A cable chain, 49 mm wide, rolls along the top of a trolley frame 1,380 mm long and needs a smooth track across its open bays. Measure from the frame's front edge and centre line. The chain's middle runs 102 mm left; its fixed end is bolted down at 570 mm, with two M4 screws 20 mm apart, and it lies on the track forward from there to about 30 mm. Behind the fixed end, five loose cables lie on the same track up to the rear. Cross members with T-slots at 30, 90, 345, 660, 975 and 1,290 mm carry it. A machine bed begins 65 mm left, an instrument plate 233 mm left. The load is a few newtons of chain and cable; 20 a year.

The track only has to bridge 195 mm gaps under a light chain, so a flat strip of 2 mm 5052 is enough. It is cut by laser, holes included, and needs no bend. One strip of 1,376 mm serves both the rolling chain and the cables behind it, so there is no joint for a link to catch on.

The strip is 76 mm wide and ends 1 mm short of the machine bed. Twelve M4 holes, in pairs 63 mm apart, meet the slots. The button heads pass the chain with 1.2 mm to spare on the bed side and 5.2 mm on the other.

Two holes at 570 mm take the chain's end. They lie over an open bay, so there is room for nuts underneath. The corners are rounded by 2 mm, and the strip is anodised black.

The model, in CadQuery:

```python
"""Chain tray.

x runs to the rear from the strip's front end, 2 mm behind the frame's front edge; y runs to the left from the strip's middle,
104 mm left of the frame's centre line; z runs up from the underside.
"""

import cadquery as cq

CLEARANCE = {3: 3.4, 4: 4.5, 5: 5.5, 6: 6.6, 10: 11}


def both(size, middle=0):
    return [middle - size, middle + size]


def row(first, pitch, count):
    return [first + k * pitch for k in range(count)]


TROLLEY_L = 1380
PROFILE_W = 120
SLOT_AT = PROFILE_W / 4
BAYS = 4
CROSS_Y = row(PROFILE_W / 2, (TROLLEY_L - PROFILE_W) / BAYS, BAYS + 1)
SHEET_T = 2
LINK_PITCH = 28
LINK_BOLT = 10
X_CHAIN_X = -102
X_CHAIN_FROM = 584
TRAY_Y, TRAY_L, TRAY_W, TRAY_X, TRAY_CORNER, TRAY_BOLT = 2, TROLLEY_L - 4, 76, -104, 2, 31.5
TRAY_STATIONS = [y - TRAY_Y for y in [CROSS_Y[0] + SLOT_AT] + [y - SLOT_AT for y in CROSS_Y]]
TRAY_SCREWS = [(x, y) for x in sorted(TRAY_STATIONS) for y in both(TRAY_BOLT)]
TRAY_CHAIN_HOLES = [(X_CHAIN_FROM - LINK_PITCH / 2 - TRAY_Y, y) for y in both(LINK_BOLT, TRAY_X - X_CHAIN_X)]

result = (
    cq.Workplane("XY")
    .box(TRAY_L, TRAY_W, SHEET_T, centered=(False, True, False))
    .edges("|Z")
    .fillet(TRAY_CORNER)
    .faces(">Z")
    .workplane(origin=(0, 0, SHEET_T))
    .pushPoints(TRAY_SCREWS + TRAY_CHAIN_HOLES)
    .hole(CLEARANCE[4])
)
```
